Two roller conveyors on the machine are each driven by a worm gearmotor that hangs beside the frame on two round posts. One plate design must serve both places.

Datum is the output shaft, 20 mm across, which passes through the plate. Only the gearbox carries it, and it goes in with a key near its far end, 6 wide and standing 2.5 proud. The gearbox is 90 deep and seats flat on the plate. Four M6 x 100 screws come through it at 22 either side of the shaft along the line of the posts, and 27 above and below.

The posts are 25 across and join the other face, 55 either side of the shaft. On one conveyor they lie level with the shaft, on the other 32 to one side of that line. The motor unit weighs 7.4 kg and its torque peaks at 54 N m. Make 40 a year.

One outline has to catch the posts in both positions. Posts at 55 reach out to 67.5, so the plate is 140 long. Posts set off by 32 reach 44.5, so it is 96 high, which leaves at least 2.5 mm of edge for the weld. Being symmetrical, it can't be welded on the wrong way up.

It is laser-cut from 10 mm S235, which welds readily to the posts. The screws set the thickness: 100 long through a 90 mm gearbox leaves 10 for thread, and that fills the plate without standing out behind. At 54 N m the four screws, 34.8 from the shaft, carry about 390 N each.

The shaft's hole is 28, so there is 4 mm all round. The shaft moves with the gearbox and the plate, so the hole needn't allow for welding, but it must let the key through. The key's corners lie 12.9 from the axis, which leaves 1.1 mm.

The part in OpenSCAD (millimetres):

```openscad
// Gearmotor plate.

$fn = 96;

eps = 0.01;

function four(a, b) = [for (x = [-a / 2, a / 2], y = [-b / 2, b / 2]) [x, y]];
function upright(points) = [for (p = points) [p[1], p[0]]];

CENTRE = [[0, 0]];
GEARBOX_BOLTS = four(54, 44);
MOTOR_PLATE = [140, 96, 10];

module through(points, d, t) {
    for (p = points)
        translate([p[0], p[1], -eps])
            cylinder(d = d, h = t + 2 * eps);
}

module rectangle(x, y, radius) {
    offset(r = radius)
        square([x - 2 * radius, y - 2 * radius], center = true);
}

w = MOTOR_PLATE[0];
h = MOTOR_PLATE[1];
t = MOTOR_PLATE[2];

difference() {
    linear_extrude(height = t)
        rectangle(w, h, 3);
    through(CENTRE, 28, t);
    through(upright(GEARBOX_BOLTS), 6, t);
}
```
